On the back of a robot's base, a small lid gives access to the encoder battery. The seal under that lid is to be designed. It is disturbed at every battery change and must seal again.

Positions are from the opening's centre, which lies 128 mm above the floor:
- opening in the 5 mm rear plate: 103 × 79 mm, corner radius 2 mm;
- lid: 3 mm aluminium, 119 × 95 mm, corner radius 10 mm;
- eight M3 screws at (±55.5, ±28) and (±25, ±43.5), with no spacers under the lid; their holes are tapped right through the rear plate into the base, and sealing thread locker closes the threads;
- oily coolant mist and hose water, IP65;
- 300 a year.

Oil rules out natural rubber, so this is soft nitrile sheet. The lid is 3 mm thick and small, with eight screws, so it can press solid rubber evenly. Rubber also stands repeated opening better than foam. A 1 mm sheet is meant to be squeezed by 15%, to 0.85 mm.

The outline follows the lid and the window follows the opening, which gives a band 8 mm wide. The 3.4 mm screw holes lie in its middle and leave 2.3 mm of rubber on either side, so water can't pass from a screw to the opening. Along the threads only the thread locker keeps it out of the base, so that is renewed at every battery change. The piece is laser-cut, as a punching die wouldn't pay at 300 a year.

The model, in OpenSCAD:

```openscad
// Battery gasket. The origin is at floor level, 128 mm below the opening's centre; y points up, and z from the rear plate to the lid.

$fn = 96;

GASKET_T = 1;
CLEARANCE = 3.4;  // M3
BOARD_W = 100;
BOARD_H = 76;
BOARD_Z = 128;
HATCH_PLAY = 1.5;
HATCH_LAND = 8;
BATTERY_LID_SCREWS = concat(corners(55.5, 28, 0, BOARD_Z), corners(25, 43.5, 0, BOARD_Z));
eps = 0.01;

function corners(x, y, x0 = 0, y0 = 0) =
    [[x0 - x, y0 - y], [x0 + x, y0 - y], [x0 + x, y0 + y], [x0 - x, y0 + y]];

// A rectangle with rounded corners, larger than the board by that much on each side.
module oblong(more) {
    r = more + 0.5;
    translate([0, BOARD_Z])
        offset(r = r)
            square([BOARD_W + 2 * (more - r), BOARD_H + 2 * (more - r)], center = true);
}

module hatch() {
    oblong(HATCH_PLAY);
}

module battery_lid() {
    oblong(HATCH_PLAY + HATCH_LAND);
}

difference() {
    linear_extrude(GASKET_T)
        battery_lid();

    translate([0, 0, -eps])
        linear_extrude(GASKET_T + 2 * eps)
            hatch();

    for (at = BATTERY_LID_SCREWS)
        translate([at[0], at[1], -eps])
            cylinder(d = CLEARANCE, h = GASKET_T + 2 * eps);
}
```
